On the cabin side of a boat window, a white cover hides the clamping ring and the sawn edge of the wall, and must come off again for service. Measured from the wall's inner face, the ring is 367 x 191 mm with R62 corners and 10 mm high, leaves 325 x 149 mm open with four bays 64.5 mm wide out to y = ±85.5, and its outer edge is cut back by 1 mm over the lowest 2.4 mm and bevelled at the top, 4 mm inward and 2.3 mm down. A 310 x 134 mm pane swings through the middle, with four fittings 54 mm wide centred at x = ±92 and reaching y = ±84; the catches under the two on the -y side, 18 mm wide, reach y = -85.2; the frame lies 5.5 mm below the datum in a 15 mm wall, with a rim from R49 outward. Sun reaches the cover through the open window, and 8,000 are needed a year from moulds without lifters.

Sun and a white finish call for ASA, injection moulded with a 2 mm skin. The cover is 372 x 196 mm and 14 mm high, and its 320 x 144 mm opening leaves 5 mm round the pane. Four notches 59 mm wide clear the fittings; their backs stand on the ring.

An inner leg reaches 5 mm into the cut-out and ends 0.5 mm above the frame. It hides the sawn edge except behind the fittings. The fitter can shorten it for a thinner wall.

Ten barbs, each 16 mm long, snap 0.7 mm under the ring's ledge. Moulded directly, they would be undercuts. So the mould forms plain ribs, and a router cuts a 6 mm groove in each. What is left is a barb below the groove, and at the groove's floor a pad that centres the cover with 0.1 mm of play. Prising the outer lip frees it.

The part in CadQuery (millimetres):

```python
"""Trim."""

from math import atan, cos, degrees, radians, sqrt, tan
import cadquery as cq

SPAN_X, SPAN_Y = 243, 67
CUT_OUT_R = 52  # mates with the 347 x 171 R52 cut-out
DRAFT = 1
TRIM_R, TRIM_IN_R, TRIM_T, TRIM_H = 64.5, 38.5, 2, 14
BEVEL_W, BEVEL_ANGLE, TRIM_ROUND = 7, 30, 3
NOTCH_W, NOTCH_Y, NOTCH_CORNER, NOTCH_MOUTH = 59, 85.5, 3, 6
LEG_END, LEG_R = -5, 48.5
BEAD_L, BARB, GROOVE_H, PAD_PLAY, BEAD_X = 16, 0.7, 6, 0.1, (-112, -30, 30, 112)  # snap beads
RING_R = TRIM_R - TRIM_T - 0.5
RING_H = 10
LEDGE_H = 2.4
FIT_X = 92
BEADS = [cq.Location((0, 0, 0), (0, 0, 1), half - turn) * cq.Location((x, span / 2 + RING_R, 0))
         for half in (0, 180) for turn, span, places in ((0, SPAN_Y, BEAD_X), (90, SPAN_X, [0])) for x in places]
SLOPE = tan(radians(DRAFT))


def outline(r, z):
    shape = cq.Sketch().rect(SPAN_X + 2 * r, SPAN_Y + 2 * r).vertices().fillet(r)
    return cq.Workplane("XY", origin=(0, 0, z)).placeSketch(shape)


def opening(grow, z):
    """An opening with four notches, for the hinges and latches."""
    x_in, x_out = FIT_X - NOTCH_W / 2, FIT_X + NOTCH_W / 2
    top = SPAN_Y / 2 + TRIM_IN_R
    # the outer mouth runs into the round corner of the opening
    reach = TRIM_IN_R + NOTCH_MOUTH
    dx = x_out + NOTCH_MOUTH - SPAN_X / 2
    dy = sqrt(reach**2 - dx**2)
    part = (TRIM_IN_R + grow) / reach
    quarter = [
        (SPAN_X / 2 + TRIM_IN_R + grow, SPAN_Y / 2),
        (SPAN_X / 2 + part * dx, SPAN_Y / 2 + part * dy),
        (x_out + grow, SPAN_Y / 2 + dy),
        (x_out + grow, NOTCH_Y - NOTCH_CORNER),
        (x_out - NOTCH_CORNER, NOTCH_Y + grow),
        (x_in + NOTCH_CORNER, NOTCH_Y + grow),
        (x_in - grow, NOTCH_Y - NOTCH_CORNER),
        (x_in - grow, top + NOTCH_MOUTH),
        (x_in - NOTCH_MOUTH, top + grow),
    ]
    half = quarter + [(-x, y) for x, y in reversed(quarter)]
    arcs = (1, 2, 4, 6, 8, 10, 12, 14, 16, 17)  # points reached by an arc
    shape = cq.Workplane("XY", origin=(0, 0, z)).moveTo(quarter[0][0], -quarter[0][1])
    for side in (1, -1):
        for i, (x, y) in enumerate(half):
            if i in arcs:
                shape = shape.tangentArcPoint((side * x, side * y), relative=False)
            else:
                shape = shape.lineTo(side * x, side * y)
    return shape.close()


def trim_body(inset):
    """The trim as a solid ring; with inset, the room under its skin. z = 0 is the inside of the wall."""
    bevel = BEVEL_W - inset * (1 - tan(radians(BEVEL_ANGLE / 2)))
    bevel_h = bevel * tan(radians(BEVEL_ANGLE)) * cos(radians(DRAFT))  # measured down the drafted wall
    bevel_taper = degrees(atan(bevel / bevel_h + SLOPE))
    shoulder = TRIM_H - inset - bevel_h
    r = TRIM_R - inset

    # what fills the opening: it widens toward the cabin
    plug = opening(inset + LEG_END * SLOPE, LEG_END).extrude(TRIM_H - LEG_END + 1, taper=-DRAFT)

    body = (
        outline(r - LEG_END * SLOPE, LEG_END)
        .extrude(shoulder - LEG_END, taper=DRAFT)
        .union(outline(r - shoulder * SLOPE, shoulder).extrude(bevel_h, taper=bevel_taper))
    )
    body = (
        body.edges()
        .filter(lambda e: e.Center().z > 1 and abs(e.startPoint().z - e.endPoint().z) < 0.01)
        .fillet(TRIM_ROUND - inset)
        .cut(plug)
    )
    rim = body.faces(">Z").val().innerWires()[0].Edges()
    return body.newObject(rim).fillet(TRIM_ROUND - inset)


def trim_room():
    """All that lies under the trim. Only the inner leg reaches into the cut-out; the notches' backs stand on the clamp ring."""
    leg = outline(LEG_R, LEG_END).extrude(RING_H - LEG_END, taper=-DRAFT)
    return (
        outline(2 * TRIM_R, LEG_END)
        .extrude(-LEG_END)
        .union(outline(CUT_OUT_R + 5, 0).extrude(RING_H, taper=degrees(atan(1 / RING_H))))
        .cut(leg)
        .union(trim_body(TRIM_T))
    )


def bead(grooved):
    """A rib in the trim's lip. Its groove leaves a pad that centres the trim on the ring, and a barb that lies tight under the ledge."""
    rib = (
        cq.Workplane("YZ")
        .polyline([(1, 0), (1, RING_H), (-BARB - 0.15, RING_H), (-BARB, LEDGE_H - 0.5), (0.4, 0)])
        .close()
        .extrude(BEAD_L / 2, both=True)
    )
    if grooved:
        groove = (
            cq.Workplane("YZ")
            .center(PAD_PLAY - 1, LEDGE_H + GROOVE_H / 2)
            .rect(2, GROOVE_H)
            .extrude(BEAD_L / 2, both=True)
        )
        rib = rib.cut(groove)
    return rib


grooved = True

trim = trim_body(0).cut(trim_room())
rib = bead(grooved).val()
for place in BEADS:
    trim = trim.union(cq.Workplane(obj=rib.moved(place)))

result = trim
```
